- Protects a coated steel plate from being scored by the tail of a block in front of it, if the plate's frame is knocked while turning.
- Datum: the axis round which the plate turns; x across, y up.
- The tail's back face is 5 mm from the plate. The tail is 56 mm wide and ends at y -134.
- Two M4 threads in the tail, at x ±17, y -119.
- The plate has twelve 13 mm holes on a radius of 84 mm, which pass behind the tail. Its nearest edge is 152 mm from the axis.
- No steady load; it should add no drag.
- Outdoors, dust and rain, no grease. 200 a year.

Acetal slides dry on a painted plate without scratching it, and rain doesn't swell it much. A flat piece needs only a laser cut, then drilling and countersinking.

Of the 5 mm I use 4, so the pad normally runs 1 mm clear and adds no drag; it touches only when something gives. It is 54 x 26 mm, just inside the tail's width and end, with 4 mm corners.

Centred on the screws, it begins 106 mm below the axis, outside the ring of holes, whose edges reach 90.5 mm, so it can't catch in them. Its farthest corner is at 134 mm and never leaves the plate. The countersinks are 9.6 mm wide, larger than an M4 head, so the screws lie below the face and can't do the scoring themselves.

The model, in OpenSCAD:

```openscad
// Slide pad. Runs clear of the index plate, and keeps the tail from scoring it if the frame is knocked.
//
// The origin lies midway between the screws, on the face against the tail, and z points to the plate; SLIDE_SCREWS is measured from the turning axis.

$fn = 96;

SIDES = [1, -1];
SLIDE_THICK = 4;
SLIDE_SCREWS = [for (s = SIDES) [s * 17, -119]];
SLIDE_WIDTH = 54;
SLIDE_HEIGHT = 26;
SLIDE_HOLE = 4.5;
SLIDE_SINK = 9.6;
SLIDE_CORNER = 4;
eps = 0.01;

module countersunk_hole() {
    sink_depth = (SLIDE_SINK - SLIDE_HOLE) / 2;  // 90 degree countersink
    translate([0, 0, -SLIDE_THICK - eps])
        cylinder(d = SLIDE_HOLE, h = SLIDE_THICK + 2 * eps);
    translate([0, 0, -sink_depth])
        cylinder(d1 = SLIDE_HOLE, d2 = SLIDE_SINK + 2 * eps, h = sink_depth + eps);
}

module pad() {
    difference() {
        linear_extrude(SLIDE_THICK)
            offset(r = SLIDE_CORNER)
                square([SLIDE_WIDTH - 2 * SLIDE_CORNER, SLIDE_HEIGHT - 2 * SLIDE_CORNER], center = true);
        for (p = SLIDE_SCREWS)
            translate([p[0], 0, SLIDE_THICK])
                countersunk_hole();
    }
}

pad();
```
